- Lifts one corner of a quadcopter. It turns anticlockwise, seen from above.
- Diameter: ten inches (254 mm). The next rotor's axis is 274 mm away, with the same diameter.
- Datum: the motor's flat seat, 13 mm across, at z = 0.
- Shaft: 4.98 mm, standing 20 mm above the seat, with M5 thread from z = 7 up. A lock nut 6.2 mm high, with an 11.8 mm flange, clamps the hub.
- Duty: 35 N of thrust at 13,500 rpm, from a motor that peaks at 0.6 N m. Hover takes 7.2 N.
- Outdoor use, with frequent strikes on grass.
- 2,000 a year for new craft.

Twisted thin blades in this number are a moulding job. Glass-filled nylon is stiff for a plastic and tough enough for grass.

I use three blades, because the diameter is fixed and the thrust is high. The chord is greatest at a shoulder 37 mm from the axis and narrows toward the tip. In the outer part the pitch is about six inches: at 93 mm radius the blade stands at 14°. The section is a cambered aerofoil that thins toward the tip, with a trailing edge of about 0.55 mm that the plastic can still fill.

The tip runs at 180 m/s. The pull alone is up to 1,360 × 180² / 2 = 22 MPa, and bending adds to it. A spin test must prove the blade, and a thrust test the 35 N. If the blades met the hub in sharp corners, a strike could start a crack there. Each root therefore has a fillet of 1 mm, running out at the hub's top. On the blade's skin it leaves only an open corner of about 150°. It shrinks round the blade's two edges, where the corner is open anyway.

The hub is 19 mm across and 9 mm high, so the nut lands well on the thread. Six blind holes from below keep its walls near 2 mm, which limits sink marks. The 5 mm bore is reamed after moulding, to centre on the shaft. The hub narrows upward by 1°, except under the blades. There the lower mould half forms its wall, and the same draft would be an undercut of up to 0.13 mm: that part of the wall widens upward by 1° instead, from a foot of 19.1 mm.

The part in build123d (millimetres):

```python
"""Propeller CCW."""

import math
from functools import cache
from build123d import *

SHAFT_D = 5
BLADES, HUB_D, HUB_H, HUB_BORE, HUB_DRAFT = 3, 19, 9, SHAFT_D, 1
CORINGS, CORING_D, CORING_AT, CORING_DEEP = 6, 3.4, 6, 6.5
EDGE_T, CAMBER, BLADE_SECTIONS = 0.55, 0.05, 45
ROOT_R, ROOT_FADE = 1, 1.5  # fillet between blade and hub, and the way on which it fades past the blade's edges
ROOT_SUNK, ROOT_PROUD = 0.1, 0.05  # the fillet's rim lies under the blade's skin, and its wall stands out from the hub's, so that the bodies join cleanly
BLADE = [  # guides of the faired blade: radius; y and z of the leading edge; y and z of the trailing edge; thickness
    (4, 6.2, 6.9, -5, 2.1, 4.4), (11, 7.6, 8, -5.5, 1.6, 3.8), (19, 8.7, 9, -7.2, 1.1, 3.1), (28, 9.4, 9.6, -8.9, 0.8, 2.8), (37, 9.9, 9.8, -10.5, 0.9, 2.6),
    (48, 10.4, 9.5, -9.6, 1.4, 2.4), (62, 10.6, 8.8, -8.4, 2, 2.1), (78, 10.2, 7.8, -7.1, 2.6, 1.8), (93, 9, 6.8, -5.9, 3, 1.55), (106, 7.3, 6, -4.9, 3.3, 1.35),
    (116, 5.4, 5.3, -4.2, 3.5, 1.2), (122.5, 4, 4.9, -3.7, 3.6, 1.1), (126, 2.2, 4.6, -3.5, 3.6, 1), (127, -1.4, 4, -3.3, 3.6, 0.8)]  # the shoulder is at 37; from there the trailing edge runs straight to the tip


def drill(places, d):
    """Round holes, to be extruded through the hub."""
    with BuildSketch() as holes:
        with Locations(*places):
            Circle(d / 2)
    return holes.sketch


def faired(guides, t):
    """The row at t, from 0 to 1, of a cubic B-spline from the first guide to the last. It is drawn toward the others, and never swings past them."""
    beyond = lambda end, near: [2 * a - b for a, b in zip(end, near)]
    rows, spans = [beyond(*guides[:2]), *guides, beyond(guides[-1], guides[-2])], len(guides) - 1
    k = min(max(int(t * spans), 0), spans - 1)
    s = t * spans - k
    shares = ((1 - s) ** 3, 3 * s ** 3 - 6 * s * s + 4, 3 * (1 - s) ** 3 - 6 * (1 - s) ** 2 + 4, s ** 3)
    return [sum(share * v for share, v in zip(shares, column)) / 6 for column in zip(*rows[k:k + 4])]


def blade_stations():
    return [faired(BLADE, k / (BLADE_SECTIONS - 1)) for k in range(BLADE_SECTIONS)]


def camber_line(station, u):
    """u runs from 0 at the leading edge to 1 at the trailing edge."""
    lead, trail = Vector(station[0], *station[1:3]), Vector(station[0], *station[3:5])
    return lead + (trail - lead) * u + Vector(0, 0, 4 * CAMBER * (trail - lead).length * u * (1 - u))


def blade_skin(station, rise):
    """rise runs from -1 at the trailing edge along the face to 0 at the nose, and along the back to 1."""
    half = rise * (EDGE_T + (station[5] - 0.6 * EDGE_T) * (1 - rise ** 2) * 2.6) / 2
    return camber_line(station, rise ** 2) + Vector(0, 0, half)


def blade_section(station):
    """An aerofoil: from the trailing edge's land along the face, round the nose, and along the back."""
    steps = range(-8, 9)
    points = [blade_skin(station, math.sin(k * math.pi / 20) / math.sin(0.4 * math.pi)) for k in steps]
    skin = Edge.make_spline(points, parameters=list(steps))
    return Face(Wire([skin, Edge.make_line(points[-1], points[0])]))


def blade_at(radius, angle):
    """The heights of the blade's face and back at a place near the hub, and how far the place lies past the blade's edges."""
    x, y = radius * math.cos(angle), radius * math.sin(angle)
    station = min((faired(BLADE, k / 4000) for k in range(600)), key=lambda row: abs(row[0] - x))
    chord = station[1] - station[3]
    u = (station[1] - y) / chord
    held = min(max(u, 0.03), 1)  # stops short of the nose, where the blade has no thickness
    return blade_skin(station, -held ** 0.5).Z, blade_skin(station, held ** 0.5).Z, abs(u - held) * chord


def root_section(angle):
    """The hub's wall in a plane through its axis, with a fillet to the blade's face and back. Below the blade the wall widens upward, above it narrows."""
    at = lambda radius, z: Vector(radius * math.cos(angle), radius * math.sin(angle), z)
    lean, past = math.tan(math.radians(HUB_DRAFT)), blade_at(HUB_D / 2 + ROOT_R, angle)[2]
    reach = ROOT_R * max(0, 1 - past / ROOT_FADE) ** 2
    foot = HUB_D / 2 + ROOT_PROUD - 0.4 * max(0, past - ROOT_FADE)  # dives into the hub on both sides of the blade
    flanks = []
    for side, way, end in ((0, -1, -1), (1, 1, HUB_H + 3)):
        wall = lambda z: foot - way * lean * z
        near = blade_at(HUB_D / 2, angle)[side] - way * ROOT_SUNK
        far = blade_at(wall(near) + reach, angle)[side] - way * ROOT_SUNK
        start = near + way * ROOT_R
        corner, on_wall, on_blade = at(wall(near), near), at(wall(start), start), at(wall(near) + reach, far)
        flanks.append([at(HUB_D / 2 - 2, end), at(wall(end), end), on_wall, on_wall + (corner - on_wall) * 0.55, on_blade + (corner - on_blade) * 0.55, on_blade])
    p = flanks[0] + flanks[1][::-1]
    line = lambda a, b: Edge.make_line(p[a], p[b])
    return Face(Wire([line(0, 1), line(1, 2), Edge.make_bezier(*p[2:6]), line(5, 6), Edge.make_bezier(*p[6:10]), line(9, 10), line(10, 11), line(11, 0)]))


def hub_corings():
    """The blind holes that keep the hub's walls thin."""
    with BuildPart() as pins:
        with BuildSketch():
            with PolarLocations(CORING_AT, CORINGS, 30):
                Circle(CORING_D / 2)
        extrude(amount=CORING_DEEP, taper=HUB_DRAFT)
    return pins.part


@cache
def make_propeller_ccw():
    with BuildPart() as blade:
        loft([blade_section(station) for station in blade_stations()])
    with BuildPart() as root:  # under a blade the lower mould half forms the hub's wall, so there it widens upward
        loft([root_section(math.radians(angle)) for angle in range(-50, 59, 4)])
        Cylinder(HUB_D, HUB_H, align=(Align.CENTER, Align.CENTER, Align.MIN), mode=Mode.INTERSECT)  # the fillet runs out at the hub's top
    with BuildPart() as propeller:
        with BuildSketch():
            Circle(HUB_D / 2)
        extrude(amount=HUB_H, taper=HUB_DRAFT)
        with PolarLocations(0, BLADES):
            add(root.part)
            add(blade.part)
        add(hub_corings(), mode=Mode.SUBTRACT)
        extrude(drill([(0, 0)], HUB_BORE), HUB_H, mode=Mode.SUBTRACT)
    return propeller.part


result = make_propeller_ccw()
```
